A spherical rod eye sits midway between two cheeks that stand 26 mm apart, on an 8 mm shoulder screw. The eye's ball is 16 mm across and 12 mm wide, with end flats of 10.6 mm; the eye's body round it is 24 mm across and 9 mm wide. A part is wanted for each side that keeps the ball in the middle and passes on the screw's clamping force, about 5 kN, while the body stays free to swing and to tilt as the frame flexes. It works beside a walking person's ankle, in dust and some damp. Four a year, two to each ankle.

The gap sets the length: (26 - 12) / 2 = 7 mm. The bore is 8.4 mm, so the spacer slips over the screw and leaves the fit to the cheeks.

The two ends want different diameters. Against the cheek I use 16 mm, to spread the clamping force over the aluminium. Against the ball only the 10.6 mm flat can bear, and a straight 16 mm end would touch the eye's body once it tilts by about 10°. So the last 3 mm taper down to 11 mm, which covers the flat and leaves the body more room.

At the tip, 5 kN on the ring from 8.4 to 10.6 mm makes about 150 MPa. 7075 carries that with plenty in hand. It is a short job on the lathe, in two chuckings.

The part in build123d (millimetres):

```python
"""Eye spacer."""

import math
from functools import cache
from build123d import *

CLEAR = {2: 2.4, 3: 3.4, 4: 4.5, 5: 5.5, 6: 6.6, 8: 8.4}
BRACKET_FACE = 185
BRACKET_T = 10
ANKLE_PUSH = 208


def corners(points):
    """Each corner (x, y, radius) of an outline as the start, middle and end of its round."""
    out = []
    for before, here, after in zip(points[-1:] + points[:-1], points, points[1:] + points[:1]):
        p, radius = Vector(*here[:2]), here[2] if len(here) > 2 else 0
        u, v = (Vector(*before[:2]) - p).normalized(), (Vector(*after[:2]) - p).normalized()
        half = math.radians(u.get_angle(v)) / 2
        reach = radius / math.tan(half) if radius else 0
        out.append((p + u * reach, p + (u + v).normalized() * (radius / math.sin(half) - radius), p + v * reach) if radius else (p, p, p))
    return out


def outline(*points):
    """A face of straight sides and round corners."""
    rounds, edges = corners(list(points)), []
    for (a, m, b), following in zip(rounds, rounds[1:] + rounds[:1]):
        if (a - b).length > 1e-6:
            edges.append(Edge.make_three_point_arc(a, m, b))
        if (b - following[0]).length > 1e-6:
            edges.append(Edge.make_line(b, following[0]))
    face = Face(Wire(edges))
    return face if face.normal_at().Z > 0 else -face


def turned(*profile, mode=Mode.ADD):
    """A solid of revolution from corners (diameter, z)."""
    revolve(Plane.XZ * outline(*[(d / 2, *rest) for d, *rest in profile]), Axis.Z, mode=mode)


BALL_W = 12
EYE_SPACER = ANKLE_PUSH - BALL_W / 2 - BRACKET_FACE - BRACKET_T


@cache
def make_eye_spacer():
    with BuildPart() as piece:
        turned((CLEAR[8], 0), (16, 0), (16, EYE_SPACER - 3), (11, EYE_SPACER), (CLEAR[8], EYE_SPACER))
    return piece.part


result = make_eye_spacer()
```
